Part: closure for the emptying port of a robot's dust bin. Number: 300,000 a year.

The port is a window 19 long × 13 high, with 2 mm corners, in the outside of a flat polycarbonate wall. Measure from its centre, with "front" toward the robot's nose. A foam seal surrounds it, with an opening 26 × 19 whose centre lies 0.5 in front of the window's. Beyond it a duct leads away to the rear.

While the robot cleans, its fan holds the bin below outside pressure, up to 12,000 Pa if the inlet blocks, and the port must stay shut. In the dock, strong suction from the duct side must open it and pull the dust out past it. The bin is lifted out upward, so nothing may hang on to the duct.

Both pressures already act the right way. The bin's own vacuum pulls a flap on the outside shut, and the dock's suction pulls it open. It needs no spring or latch.

So it is a rectangle of nitrile rubber, 24 × 17, cut from sheet on a steel-rule die. It fits in the foam's opening with 1 mm free all round. It laps the window by 2 above, below and at the rear. At the front the lap is 3, and that strip is bonded to the wall. Hinged there, it swings out toward a duct that runs rearward.

It is 1 mm thick, because with a blocked inlet the vacuum pushes on it with 0.012 × 19 × 13 = 3 N. Soft rubber will dish into the window under that. Whether the 2 mm laps keep it from being drawn through has to be tested. Thicker sheet would resist better but open less readily.

The part in build123d (millimetres):

```python
"""Bin flap, about its own middle, which lies 0.5 in front of the window's centre; the front is toward -x, and z = 0 lies on the wall."""

from functools import cache
from math import acos, cos, radians, sin, tan
from build123d import *

DRAFT = 0.7
FELT_R = (27.4, 29.9)
SKID_T = 4.5
PAD_R = 66.8
FILTER = (76, 9, 42)
GASKET_H = 41


def polar(radius, angle, about=(0, 0)):
    """A point at an angle from +x."""
    return about[0] + radius * cos(radians(angle)), about[1] + radius * sin(radians(angle))


def outline(*corners):
    """A polygon; a third number at a corner is its radius."""
    edges, ends = [], []
    for before, here, after in zip(corners[-1:] + corners[:-1], corners, corners[1:] + corners[:1]):
        at = Vector(*here[:2])
        if len(here) == 2 or not here[2]:
            ends.append((at, at))
            continue
        back, ahead = (Vector(*before[:2]) - at).normalized(), (Vector(*after[:2]) - at).normalized()
        half = acos(back.dot(ahead)) / 2
        ends.append((at + back * (here[2] / tan(half)), at + ahead * (here[2] / tan(half))))
        edges.append(Edge.make_three_point_arc(ends[-1][0], at + (back + ahead).normalized() * (here[2] / sin(half) - here[2]), ends[-1][1]))
    edges += [Edge.make_line(a[1], b[0]) for a, b in zip(ends, ends[1:] + ends[:1]) if (a[1] - b[0]).length > 1e-6]
    return Face(Wire.combine(edges)[0])


def disc(radius, at=(0, 0)):
    return Face(Wire.make_circle(radius, Plane((at[0], at[1], 0))))


def slab(x0, x1, y0, y1, radius=0):
    return outline((x0, y0, radius), (x1, y0, radius), (x1, y1, radius), (x0, y1, radius))


def edges_at(shape, z):
    return [edge for edge in shape.edges() if all(abs((edge @ t).Z - z) < 1e-4 for t in (0, 0.5, 1))]


def flared(solid, z, way, radius):
    """A solid that stands on a face at z, with a fillet round its foot."""
    box = solid.bounding_box()
    floor = prism(slab(box.min.X - 5, box.max.X + 5, box.min.Y - 5, box.max.Y + 5), z, z - way, 0)
    standing = solid.fuse(floor)
    foot = [edge for edge in edges_at(standing, z) if edge.distance_to(solid) < 1]
    return standing.fillet(radius, foot).cut(floor).solid()


def prism(sketch, z0, z1, draft=DRAFT, on=Plane.XY, root=0, tip=0):
    """The sketch at z0, extruded to z1; it narrows by the draft on the way (widens, if that is negative). root, tip: fillets at z0 and z1."""
    solids = []
    for face in sketch.faces():
        solid = Solid.extrude(Pos(0, 0, z0) * face, (0, 0, z1 - z0))
        if draft:
            sides = [f for f in solid.faces() if abs(f.normal_at().Z) < 0.5]
            solid = solid.draft(sides, Plane((0, 0, z0), z_dir=(0, 0, z1 - z0)), draft)
        if tip:
            solid = solid.fillet(tip, edges_at(solid, z1))
        if root:
            solid = flared(solid, z0, z1 - z0, root)
        solids.append(on.from_local_coords(solid))
    return solids[0] if len(solids) == 1 else Compound(solids)


def pad(sketches, z0, z1, draft=DRAFT, on=Plane.XY, mode=Mode.ADD, **fillets):
    """Extrudes one sketch or several into the part being built."""
    add([s for sketch in (sketches if isinstance(sketches, list) else [sketches]) for s in prism(sketch, z0, z1, draft, on, **fillets).solids()], mode=mode)


def pocket(sketches, z0, z1, draft=DRAFT, on=Plane.XY, **fillets):
    """Cuts from the mouth at z0 to the floor at z1."""
    pad(sketches, z0, z1, draft, on, Mode.SUBTRACT, **fillets)


def fringe(radius, loops, depth):
    """The edge of a pile of loops."""
    wave = lambda k: depth * (0.15 + 0.35 * (k * 7 % 5) / 4)
    return [p for k in range(loops) for p in (polar(radius - depth, 360 * k / loops), polar(radius - wave(k), 360 * (k + 0.25) / loops), polar(radius - wave(k), 360 * (k + 0.75) / loops))]


box_corners = lambda w, h, r: [(-w / 2, -h / 2, r), (w / 2, -h / 2, r), (w / 2, h / 2, r), (-w / 2, h / 2, r)]
CUT = {
    "inner_hook_ring": (59, [38], 1),
    "outer_hook_ring": (112, [96], 1),
    "pad_backing": (126, [35.4], 1),
    "inner_pile": (77, [35.4], 4),
    "outer_pile": (117, [78.4], 4),
    "pad_border": (fringe(PAD_R, 72, 2.4), [118.4], 4),  # its loops are combed in so that the two pads clear each other
    "wheel_felt": (2 * FELT_R[1], [2 * FELT_R[0]], 1.2),
    "filter_seal": (box_corners(75, 47, 3), [box_corners(62, 34, 2)], 4),
    "port_seal": (box_corners(36, 27, 4), [box_corners(26, 19, 2)], 4.5),
    "fan_seal": (38, [26], 3),
    "filter_gasket": (box_corners(FILTER[0] - 0.4, GASKET_H, 1), [box_corners(FILTER[0] - 8, GASKET_H - 8, 1)], 3),
    "bin_seal": (box_corners(107.7, 57.7, 5.3), [box_corners(99.7, 49.7, 2.7)], 3),
    "bin_flap": (box_corners(24, 17, 2), [], 1),  # bonded along its front edge, it swings out through the port seal
    "inlet_flap": (box_corners(64, 16.5, 2), [], 0.5),  # bonded along its top inside the bin: the air opens it, and it keeps the dirt in
    "skid": (box_corners(8, 6.5, 0.6), [], SKID_T),
}


@cache
def die_cut(name):
    edge, windows, thickness = CUT[name]
    shape = lambda e: outline(*e) if isinstance(e, list) else disc(e / 2)
    with BuildPart() as part:
        pad(shape(edge), 0, thickness, 0)
        for window in windows:
            pocket(shape(window), 0, thickness, 0)
    return part.part


result = die_cut('bin_flap')
```
